People at a picking station should see where a robot's dark-topped carton table ends. A bright marking is wanted on its front and rear rims.

- The rim is painted plastic. At each end its face is straight for 660 mm and flat for 13 mm down from the top edge. Below that it curves inward.
- The marking may stand out by 3 mm at most, and must not rise above the rim.
- Cartons and sleeves brush past it, so no corner may catch.
- It carries no load. The robot works indoors.
- Two per robot, 2,000 a year, with no tooling.

White acrylic keeps its colour through the full thickness, so scuffs show less than on a painted line. A laser cuts it without a tool and leaves a smooth edge.

The strip is 12 high, which keeps it on the flat 13 mm of the rim, where it can be bonded over its whole back. It is 430 long, well inside the straight 660, so it needs no bending. At 2 thick it stays within the 3 allowed.

Both ends slope at 45 degrees, and the lower corners have a radius of 4. A sleeve moving along the rim therefore slides off. The upper corners have a radius of 1, and the long upper edge lies level with the rim's top.

The part in build123d (millimetres):

```python
"""Edge strip."""

from build123d import *

STRIP = (430, 12, 2)  # length, height, thickness; the height stays within the flat 13 of the rim


def outline(*corners):
    """A flat face through (x, y) or (x, y, corner radius)."""
    area = sum(a[0] * b[1] - b[0] * a[1] for a, b in zip(corners, corners[1:] + corners[:1]))
    face = Face(Wire.make_polygon([c[:2] for c in corners][:: 1 if area > 0 else -1]))
    for x, y, radius in (c for c in corners if len(c) > 2):
        face = face.fillet_2d(radius, [face.vertices().sort_by_distance((x, y, 0))[0]])
    return face


half, high, thick = STRIP[0] / 2, STRIP[1], STRIP[2]
with BuildPart() as strip:
    extrude(outline((-half, 0, 1), (half, 0, 1), (half - high, -high, 4), (high - half, -high, 4)), thick)

result = strip.part
```
